A drone's rotor hangs under a small hub, and four ribs carry each hub from a guard ring. Design the rib; 160 are needed a year. Measure radii from the rotor's axis, and heights from the plane of the hub's holes.

- Hub: 48 mm outside, 2.5 mm wall, with a 12.1 mm radial hole for each rib. Screw heads inside it reach out to radius 15.4.
- Ring: 12 mm aluminium tube, centreline radius 194, lying 62 mm lower. Both ends of the rib are welded.
- Blades: tip radius 165, turning 41 mm below the datum plane. Keep at least 10 mm clear.
- Loads: 24 N of lift, shared by four ribs. On some ribs a strut welded on at radius 128 adds up to 35 N, at touchdown.
- The guard brushes against walls outdoors.

The rib must reach from the hub over the blades and come down steeply onto the ring. One bend does this: 12 x 1 tube runs level from radius 19, turns down through 72° at a 50 mm radius, and meets the ring. At the blades' height its inner side clears the tips by about 15 mm.

The inner end passes through the hub's wall and stops short of the screw heads. The outer end is notched to 12.1 mm, so it sits on the ring and locates itself for welding.

Load does not decide the section. Even as a cantilever from the ring, 6 N over 170 mm and 35 N over 66 mm give 3.3 N m, or 38 MPa on 88 mm³. I match the ring's diameter so that the joint is simple to notch, and keep 1 mm of wall for welding and knocks. 6061 tube bends and welds well, and a bender with a notching jig needs no special tooling.

The model, in CadQuery:

```python
"""Guard rib."""

from math import cos, radians, sin, tan
import cadquery as cq

TUBE, TUBE_WALL, BEND_R = 12, 1, 50
ROTOR_PITCH = 400
ROTOR = ROTOR_PITCH / 2
RING_R = ROTOR - TUBE / 2
RIB_RISE = 62
RIB_ANGLE = 72
RIB_START = 19
NOTCH, NOTCH_STOP = 12.1, 3  # a notched tube ends this far short of the axis of the one it meets


def sind(angle):
    return sin(radians(angle))


def cosd(angle):
    return cos(radians(angle))


def tand(angle):
    return tan(radians(angle))


RIB_PATH = [(RIB_START, 0), (RING_R - RIB_RISE / tand(RIB_ANGLE), 0), (RING_R - NOTCH_STOP * cosd(RIB_ANGLE), NOTCH_STOP * sind(RIB_ANGLE) - RIB_RISE)]

start, corner, end = RIB_PATH
setback = BEND_R * tand(RIB_ANGLE / 2)  # from the corner to each end of the bend

path = (
    cq.Workplane("XZ")
    .moveTo(*start)
    .lineTo(corner[0] - setback, 0)
    .tangentArcPoint((corner[0] + setback * cosd(RIB_ANGLE), -setback * sind(RIB_ANGLE)), relative=False)
    .lineTo(*end)
)

rib = (
    cq.Workplane("YZ", origin=(RIB_START, 0, 0))
    .circle(TUBE / 2)
    .circle(TUBE / 2 - TUBE_WALL)
    .sweep(path)
)

notch = (
    cq.Workplane("XZ", origin=(RING_R, 0, -RIB_RISE))
    .circle(NOTCH / 2)
    .extrude(TUBE, both=True)
)
rib = rib.cut(notch)  # sits on the ring

result = rib
```
